- Carries the idler and sets the belt tension at the free end of a slide. Datum: x = 0, 43 mm from the slide body's end face; belt middle y = 0; host's plate z = 0.
- Idler: 55 across its flanges, 37.3 wide over screw heads. The belt's back peaks at z = 70.2.
- Fixed axle along y at x = -1 (before the belt is tensioned), z = 43: 17 mm diameter as far as y = -32; a 22 mm head with flats 20 apart as far as y = 36.6. M5 cross threads at y = ±26.
- The axle enters from +y and needs at least 5 mm of adjustment along x. Pull toward the body 2.0 kN.
- Body joint at x = -43: M5 at (±33, 68) and (±20, 8); 4 mm dowels at (±34, 35), pitch not exact.
- End cover, M3 at (±15, 79.5) and (±30, 26). Cap at y = 40: 55 x 3.2, four M4 on a 45 mm circle.
- No contact with the plate. 1,000 a year.

The belt pulls with 2.0 kN, so the axle is held in both walls and drawn outward by two screws, one in line with each cross thread. Each screw carries about 1 kN and passes through a 5.5 mm hole from the outer end. The heads sink 6 mm, so an end cover can lie flat over them.

The housing is an 86 mm length of 6061-T6 extrusion with a 40 x 59 room, open at both ends for the idler and belt. Its 20 mm walls take the slots. One slot is 17.1 wide and blind, so that side stays closed. The other is 20.1 wide, open under the cap, and guides the head's flats, which keeps the cross threads facing the screws. The narrow slot gives 7 mm of travel. Both are milled in one setting so the axle stays square to the belt.

A roof rib 0.5 mm over the belt limits dust. One dowel hole is a slot, for the loose pitch.

The part in CadQuery (millimetres):

```python
"""Idler housing."""

import math
import cadquery as cq

WIDTH = 80
HOUSING_L = 86
HOUSING_Z0, HOUSING_Z1 = 0.5, 86  # housings and end covers clear the mounting face, z = 0
HOUSING_H, HOUSING_MID = HOUSING_Z1 - HOUSING_Z0, (HOUSING_Z0 + HOUSING_Z1) / 2
AXIS_Z = HOUSING_Z1 / 2
THREAD_PITCH = {2: 0.4, 3: 0.5, 4: 0.7, 5: 0.8, 6: 1.0}
CLEARANCE = {3: 3.4, 4: 4.5, 5: 5.5}
LEAD_IN, SMALL_LEAD_IN = 0.5, 0.3
PITCH = 5
TEETH = 33
LEAD = PITCH * TEETH
PITCH_R = LEAD / (2 * math.pi)
PULLEY_R = PITCH_R - 0.57
BELT_W = 30
BELT_BACK = 1.5
BELT_ROOT_Z = AXIS_Z + PULLEY_R
BELT_TOP = BELT_ROOT_Z + BELT_BACK
SEAL_Z = BELT_TOP + 0.5  # running gap under the roof rib
DIE_R = 0.4
TOP_BOLT, LOW_BOLT = (33, 68), (20, 8)
BOLTS = [(side * y, z) for y, z in (TOP_BOLT, LOW_BOLT) for side in (-1, 1)]
DOWEL_D = 4
DOWEL_DEPTH = 7
DOWEL_AT = (34, 35)
DOWEL_FREE = DOWEL_D + 0.02
DOWEL_SLOT_L = 5  # each housing has one hole and one slot, so the dowels' pitch may be 0.5 off
DOWELS = [(side * DOWEL_AT[0], DOWEL_AT[1]) for side in (-1, 1)]
HOUSING_R = 3
ROOM_W, ROOM_H, ROOM_R = 40, 59, 3
RIB_W = BELT_W - 1  # closes the room over the belt, between the pulley's flanges
BOLT_HOLE_D, BOLT_SINK_D, BOLT_SINK = 5.8, 9.5, 6
COVER_SCREWS = [(side * y, z) for y, z in ((15, 79.5), (30, 26)) for side in (-1, 1)]
COVER_THREAD = 7
RECESS = 3.2  # depth of the cap's seat
CAP_D, CAP_PCD, CAP_GAP, CAP_THREAD = 55, 45, 0.2, 10
CAP_ANGLES = (45, 135, 225, 315)
AXLE_FLATS = 20
AXLE_SLOT_W, AXLE_SLOT_END, AXLE_TRAVEL = 17.1, 32.2, 7
HEAD_SLOT_W, HEAD_SLOT_L = AXLE_FLATS + 0.1, 36.5  # the flats run in it and turn the cross threads toward the tension screws
TENSION_Y = 26


def on_circle(pcd, angles):
    return [(pcd / 2 * math.cos(math.radians(a)), pcd / 2 * math.sin(math.radians(a))) for a in angles]


def on_plane(body, plane):
    """The body, with this plane to work on."""
    return body.copyWorkplane(cq.Workplane(plane))


def drilled_depth(d, thread):
    return thread + 2.5 * THREAD_PITCH[d]


def tapped(body, plane, points, d, thread):
    body = on_plane(body, plane).pushPoints(points).hole(d, thread)
    return on_plane(body, plane).pushPoints(points).hole(d - THREAD_PITCH[d], drilled_depth(d, thread))


def slot_pit(body, plane, length, width, depth, lead_in):
    """A slot along the plane's x, with a chamfered mouth."""
    slot = cq.Workplane(plane).slot2D(length, width).extrude(-depth)
    mouth = (
        cq.Workplane(plane)
        .slot2D(length + 2 * lead_in, width + 2 * lead_in)
        .workplane(offset=-lead_in)
        .slot2D(length, width)
        .loft(ruled=True)
    )
    return body.cut(slot).cut(mouth)


def housing_extrusion():
    """A length of the extrusion that the housing is sawn from."""
    rib = (
        cq.Workplane("YZ", origin=(0, 0, (SEAL_Z + HOUSING_Z1) / 2))
        .rect(RIB_W, HOUSING_Z1 - SEAL_Z)
        .extrude(HOUSING_L / 2, both=True)
    )
    room = (
        cq.Workplane("YZ", origin=(0, 0, AXIS_Z))
        .rect(ROOM_W, ROOM_H)
        .extrude(HOUSING_L / 2, both=True)
        .edges("|X")
        .fillet(ROOM_R)
        .cut(rib)
        .edges("|X")
        .edges(cq.selectors.BoxSelector((-1, -RIB_W / 2 - 0.1, SEAL_Z - 1), (1, RIB_W / 2 + 0.1, HOUSING_Z1)))
        .fillet(DIE_R)
    )
    return (
        cq.Workplane("YZ", origin=(0, 0, HOUSING_MID))
        .rect(WIDTH, HOUSING_H)
        .extrude(HOUSING_L / 2, both=True)
        .edges("|X")
        .fillet(HOUSING_R)
        .cut(room)
    )


def housing_blank():
    """A length of the extrusion with the holes of both end faces."""
    end = HOUSING_L / 2
    cover_face = cq.Plane(origin=(end, 0, 0), xDir=(0, 1, 0), normal=(1, 0, 0))
    hole_at, slot_at = [cq.Plane(origin=(-end, y, z), xDir=(0, 1, 0), normal=(-1, 0, 0)) for y, z in DOWELS]
    blank = on_plane(housing_extrusion(), cover_face).pushPoints(BOLTS).cboreHole(BOLT_HOLE_D, BOLT_SINK_D, BOLT_SINK)
    blank = tapped(blank, cover_face, COVER_SCREWS, 3, COVER_THREAD)
    blank = (
        on_plane(blank, hole_at)
        .pushPoints([(0, 0)])
        .cskHole(DOWEL_FREE, DOWEL_FREE + 2 * SMALL_LEAD_IN, 90, DOWEL_DEPTH)
    )
    return slot_pit(blank, slot_at, DOWEL_SLOT_L, DOWEL_FREE, DOWEL_DEPTH, SMALL_LEAD_IN)


def cap_seat(body):
    side = cq.Plane(origin=(0, WIDTH / 2, AXIS_Z), xDir=(1, 0, 0), normal=(0, 1, 0))
    body = on_plane(body, side).pushPoints([(0, 0)]).hole(CAP_D + CAP_GAP, RECESS)
    return tapped(body, seat, on_circle(CAP_PCD, CAP_ANGLES), 4, CAP_THREAD)


seat = cq.Plane(origin=(0, WIDTH / 2 - RECESS, AXIS_Z), xDir=(1, 0, 0), normal=(0, 1, 0))
axle_slot = (
    cq.Workplane("XZ", origin=(0, 0, AXIS_Z))
    .slot2D(AXLE_TRAVEL + AXLE_SLOT_W, AXLE_SLOT_W)
    .extrude(AXLE_SLOT_END)
)

housing = cap_seat(housing_blank())
housing = slot_pit(housing, seat, HEAD_SLOT_L, HEAD_SLOT_W, WIDTH / 2 - RECESS, LEAD_IN)
housing = housing.cut(axle_slot)
housing = (
    on_plane(housing, cq.Plane(origin=(HOUSING_L / 2, 0, AXIS_Z), xDir=(0, 1, 0), normal=(1, 0, 0)))
    .pushPoints([(-TENSION_Y, 0), (TENSION_Y, 0)])
    .cboreHole(CLEARANCE[5], BOLT_SINK_D, BOLT_SINK, HOUSING_L / 2)
)

result = housing
```
